We need the rear wall of a gas oven. Take the centre of the oven's cross-section as datum, seen from the front.

The wall closes a welded steel wrap, 363.5 mm wide and 341.5 mm high inside, with corners of about 31 mm radius. It is joined to the wrap gas-tight before the whole cavity is enamelled at about 830 °C. Three things pass through it:
- a flue pipe of 38.1 mm outside diameter, at 0, 143 mm up;
- a snap-in lamp that needs a 35.5 mm hole and has a 46 mm flange, 150 mm right and 139 mm up;
- a temperature sensor with an M6 neck, 100 mm left and 156 mm up.

Shelves 360 mm wide, between 99 mm below and 93 mm above the datum, are pushed back against it. The oven runs at up to 250 °C. Yearly need: 40,000.

The wall has to weld into the wrap, stay flat through enamelling and stop the shelves. I draw it from 0.76 mm DC01EK steel as a shallow dish, trim and pierce it, and enamel it with the cavity. DC01EK is an enamelling grade to EN 10209. Plain DC01 is the wrong grade for that: hydrogen taken up in the furnace can later burst flakes off the enamel.

Its 12 mm collar points rearwards and fits inside the wrap. That gives a lap to weld, and leaves a smooth face with a 4 mm edge radius toward the food.

A plain sheet of this size would buckle easily in the furnace, so a field of 300 × 230 mm is pressed 3 mm back. It sits 22 mm below centre, which keeps it clear of the three holes above. The shelves are wider than the field, so they meet the flat border on both sides of it.

The flue hole is 38.3 mm, 0.2 mm over the pipe, close enough to weld. The sensor's hole is 6.4 mm. All holes are pierced after drawing, so they stay round and in place.

The part in CadQuery (millimetres):

```python
"""Cavity back."""

import cadquery as cq

ENAMELLED = 0.76  # sheet of DC01EK, an enamelling grade
PROBE_HOLE = 6.4
FLUE_Z = 605
FLUE_D = 38.1
MOUTH_Z, MOUTH, MOUTH_R, COLLAR = 462, (362, 340), 30, 12
WRAP, WRAP_R = [size + 2 * ENAMELLED for size in MOUTH], MOUTH_R + ENAMELLED
LAMP_X, LAMP_Z, LAMP_HOLE = 150, 601, 35.5

LAMP, BULB = (LAMP_X, LAMP_Z - MOUTH_Z), (-100, 618 - MOUTH_Z)


def rounded(size, corner):
    return cq.Sketch().rect(*size).vertices().fillet(corner)


def pad(size, corner, height, slope):
    """A rounded rectangle that narrows as it rises."""
    return cq.Workplane("XY").placeSketch(rounded(size, corner)).extrude(height, taper=slope)


def drawn_cavity_back():
    # stiffening field
    field = pad((300, 230), 30, 3, 55).rotate((0, 0, 0), (1, 0, 0), 180).translate((0, -22, 0))
    around_field = cq.selectors.BoxSelector((-155, -142, -4), (155, 98, 1), boundingbox=True)
    return (
        cq.Workplane("XY")
        .placeSketch(rounded(WRAP, WRAP_R))
        .extrude(-COLLAR)
        .faces(">Z")
        .edges()
        .fillet(4)
        .cut(field)
        .edges(around_field)
        .filter(lambda edge: edge.BoundingBox().zlen < 1)
        .fillet(4)
        .faces("<Z")
        .shell(-ENAMELLED)
    )


result = (
    drawn_cavity_back()
    .faces(">Z")
    .workplane(origin=(0, 0, 0))
    .pushPoints([LAMP])
    .hole(LAMP_HOLE)
    .pushPoints([BULB])
    .hole(PROBE_HOLE)
    .pushPoints([(0, FLUE_Z - MOUTH_Z)])
    .hole(FLUE_D + 0.2)
)
```
